Fifty times a year we need the block in which a field robot's caster swivels. Its upright 30 mm stem runs in two bearings of 55 × 13. With the spacer between their outer rings they stack 100.9 mm high, and they go in from below. Heights count from the stack's underside. Two upright plates, 60 mm apart inside, hold the block by four M8 bolts, 36 either side of the axis at heights 26 and 96. The plates' lower edge is at height 10. Above the stack a 37 mm washer and a nut turn with the stem, under a rain cap that plugs into a 44 mm hole. Below, a seal plate closes the stack, with two M6 screws 36 either side of the axis. Side forces at the wheel put a tilting moment of 230 N m on the bearings. Mud and rain reach it.

The two bearings must stay in line, and the block must slide between fixed plates. I mill it from 6061-T6 flat bar and bore one 55 mm seat, 101 deep, so both bearings share one cut.

A 9 mm lip stops the upper bearing. Its 44 mm hole lets the washer turn and receives the rain cap. The seat is 0.1 mm deeper than the stack, so the seal plate closes on the block and doesn't squeeze the outer rings. With the bearings' middles 88 apart, 230 N m gives 2.6 kN on each, or 3.7 MPa on a 55 × 13 seat.

The block is 59.6 thick to slip between the plates. That leaves only 2.3 mm of wall in front of and behind the bearings, the weak spot. The plates back it up at the upper bearing, but they start at height 10, so most of the wall round the lower bearing stands alone. As a hoop it takes 3.7 × 27.5 / 2.3 = 44 MPa there, about a sixth of 6061-T6's yield of 276 MPa, which leaves room for the bending that comes on top. It is 90 wide, so the M8 holes keep more than 4 mm of metal on both sides. The M6 threads, 14 deep, end below the lower cross holes.

CAD program (FreeCAD, mm):

```python
"""Swivel housing."""

import math
import FreeCAD as App
import Part
from FreeCAD import Vector

BEAM_W = 60
SCREW_8 = 8.5
PITCH = {3: 0.5, 4: 0.7, 5: 0.8, 6: 1, 8: 1.25, 10: 1.5}  # ISO coarse threads
BEARING_D = 55
SWIVEL_W = 90
SWIVEL_H = 110
SWIVEL_LIP = 9
SWIVEL_NUT_BORE = 44
SWIVEL_T = BEAM_W - 0.4  # it slides in between the coated gussets
SWIVEL_BOLT_X = 36
SWIVEL_BOLT_ZS = (26, 96)


def tan(degrees):
    return math.tan(math.radians(degrees))


def drilled(d, depth):
    """A blind hole down -z, with the drill's point."""
    point = d / 2 / tan(59)
    hole = Part.makeCylinder(d / 2, depth, Vector(0, 0, -depth))
    return hole.fuse(Part.makeCone(0, d / 2, point, Vector(0, 0, -depth - point)))


def tapped(d, depth):
    """A blind tapped hole down -z, drilled three pitches deeper."""
    hole = Part.makeCylinder(d / 2, depth, Vector(0, 0, -depth))
    return hole.fuse(drilled(d - PITCH[d], depth + 3 * PITCH[d])).removeSplitter()


RETAINER_THREAD_L = 14
SWIVEL_BOLTS = [(s * SWIVEL_BOLT_X, z) for s in (-1, 1) for z in SWIVEL_BOLT_ZS]

housing = Part.makeBox(SWIVEL_W, SWIVEL_T, SWIVEL_H, Vector(-SWIVEL_W / 2, -SWIVEL_T / 2, 0))
housing = housing.cut(Part.makeCylinder(SWIVEL_NUT_BORE / 2, SWIVEL_H))
housing = housing.cut(Part.makeCylinder(BEARING_D / 2, SWIVEL_H - SWIVEL_LIP))
housing = housing.cut(Part.makeCone(BEARING_D / 2 + 0.5, BEARING_D / 2, 0.5))
housing = housing.cut(
    Part.makeCone(SWIVEL_NUT_BORE / 2, SWIVEL_NUT_BORE / 2 + 0.5, 0.5, Vector(0, 0, SWIVEL_H - 0.5))
)
for x, z in SWIVEL_BOLTS:
    housing = housing.cut(
        Part.makeCylinder(SCREW_8 / 2, SWIVEL_T + 2, Vector(x, -SWIVEL_T / 2 - 1, z), Vector(0, 1, 0))
    )
retainer_hole = tapped(6, RETAINER_THREAD_L).rotated(Vector(0, 0, 0), Vector(1, 0, 0), 180)
for s in (-1, 1):
    housing = housing.cut(retainer_hole.translated(Vector(s * SWIVEL_BOLT_X, 0, 0)))

result = housing.removeSplitter()
Part.show(result)
```
